Job: carry 4 W from the power switches of a motor drive board to three metal pillars, inside a closed robot joint. Datum: joint axis, z = 0 at the pillars' tops.

- Pillars with M3 threads on Ø87.5 at 90°, 210° and 330°.
- Cover posts stand on this part. Their 10 mm studs pass through it and need 6 mm of thread in the pillars.
- Soft thermal pad, 14 x 20 mm, centred at x = -19.5, y = 5, pressing from below at z = 0.
- The board is Ø65, with its top at z = -2. Plugs on it reach z = 5.5.
- A cable passes the middle in a Ø15 hole.
- A Ø4 brake release pin stands 36 mm from the axis at 300°.
- Everything within Ø105.
- 150 a year.

Flat, conductive and holed: that is aluminium plate, laser cut and drilled. It is left bare, because a coating would lie in the heat's way at the pad and the pillars.

The studs set the thickness. Of their 10 mm, 6 must hold in the pillars, so the plate can be 4 mm, and I use all of it.

A ring of Ø79 to Ø100 joins the three pillars. Its open middle lets the board's plugs stand up through it, and clears the release pin by 1.5 mm. One tongue, 20 mm wide like the pad, reaches in over the switches and ends 5 mm short of the cable's hole.

From the pad's middle to the ring is 20 mm: 4 W x 0.020 / (167 x 0.00008) = 6 K. The ring is only 10.5 x 4 mm in section. It takes about 3 W over 18 mm to the pillar at 210°, and 1 W over 55 mm to the one at 90°: 3 W x 0.018 / (167 x 0.000042) = 8 K. So the plate over the pad is about 14 K warmer than the pillars, and the third pillar gets little of the heat. The screw holes are 3.4 mm.

The part in CadQuery (millimetres):

```python
"""Heat plate."""

import cadquery as cq

CLEAR = {2.5: 2.9, 3: 3.4, 4: 4.5, 5: 5.5, 6: 6.6, 8: 9, 10: 11, 12: 13.5}  # ISO 273, medium

POST_START = 90
CAP_CIRCLE = 87.5

HEAT_PLATE_T = 4
HEAT_RING = (79, 100)
HEAT_PAD, HEAT_PAD_AT = (14, 20, 1.5), (-19.5, 5)  # over the six switches and the shunts

(inner, outer), (long, wide, _), (x, y) = HEAT_RING, HEAT_PAD, HEAT_PAD_AT

tongue = (
    cq.Workplane("XY")
    .box(32, wide, HEAT_PLATE_T, centered=(True, True, False))
    .edges("|Z")
    .fillet(2)
    .translate((x + long / 2 - 32 / 2, y, 0))
)

result = (
    cq.Workplane("XY")
    .circle(outer / 2)
    .circle(inner / 2)
    .extrude(HEAT_PLATE_T)
    .union(tongue)
    .faces(">Z")
    .workplane(origin=(0, 0, HEAT_PLATE_T))
    .polarArray(CAP_CIRCLE / 2, POST_START, 360, 3)
    .hole(CLEAR[3])
)
```
